A prosthetic knee needs adjustable drag in swing. This shoe makes it by pressing on a hardened steel axle, 10 mm in diameter, that turns under it through 177°. All distances are from the axle's centre.

The shoe sits in a radial hole of 9 mm diameter, whose wall starts at 6 mm. Along the axle, two bushes leave a gap of 10 mm, or 9.1 mm at worst. Disc springs, 8 mm outside and 3.2 mm inside, press on the shoe's back at 9 mm. The 3.1 mm stem that carries them dips 0.75 mm below that face.

The normal force is 250 N, for about 0.6 N·m including the bushes' own drag, and 680 N at most. It runs dry. A fitter must be able to pull out a worn shoe through the hole and seat a new one. Make 1,500 a year.

Drag of 0.6 N·m from 250 N on a 5 mm radius, less the bushes' share, needs a coefficient near 0.4, and it must stay steady when dry. Woven brake lining in phenolic resin gives 0.35 to 0.4. It comes as sheet, so a blank is cut out and turned, and its saddle milled.

It is 8.9 mm across. That guides it in the 9 mm hole and clears the bushes at their worst gap, however it is turned.

The saddle has the axle's own 5 mm radius and squares the shoe on it. Over some 46 mm² of contact the pressure is about 5 MPa as set and 15 MPa at most. There are 4 mm of lining between the axle and the springs.

An M4 thread runs through the middle. A long M4 screw turns the saddle onto the axle at fitting and draws the shoe out when worn. The springs' 3.1 mm stem also clears that thread.

The part in FreeCAD (millimetres):

```python
"""Friction shoe. Measured from the axle's centre. It clears the bushes however it is turned, and its saddle squares it on the axle."""

import FreeCAD as App
import Part
from FreeCAD import Vector

AXLE_D = 10
AXLE_EDGE = 0.3
SHOE_D, SHOE_FOOT, SHOE_TOP, SHOE_THREAD = 8.9, 3.2, 9, 4  # an M4 screw turns it onto the axle, and draws it out; the stem clears that thread


def bore(shape, place, *steps):
    """Cuts, down from a place, a stepped bore of (diameter, depth)."""
    for d, depth in steps:
        shape = shape.cut(Part.makeCylinder(d / 2, depth, place, Vector(0, 0, -1)))
    return shape


shoe = Part.makeCylinder(SHOE_D / 2, SHOE_TOP - SHOE_FOOT, Vector(0, 0, SHOE_FOOT))
shoe = shoe.makeChamfer(AXLE_EDGE, [e for e in shoe.Edges if e.CenterOfMass.z < SHOE_FOOT + 0.01])
axle = Part.makeCylinder(AXLE_D / 2, 2 * SHOE_D, Vector(0, 0, -SHOE_D))
shoe = shoe.cut(axle.rotated(Vector(0, 0, 0), Vector(0, 1, 0), 90))
shoe = bore(shoe, Vector(0, 0, SHOE_TOP), (SHOE_THREAD, SHOE_TOP))

result = shoe
Part.show(result)
```
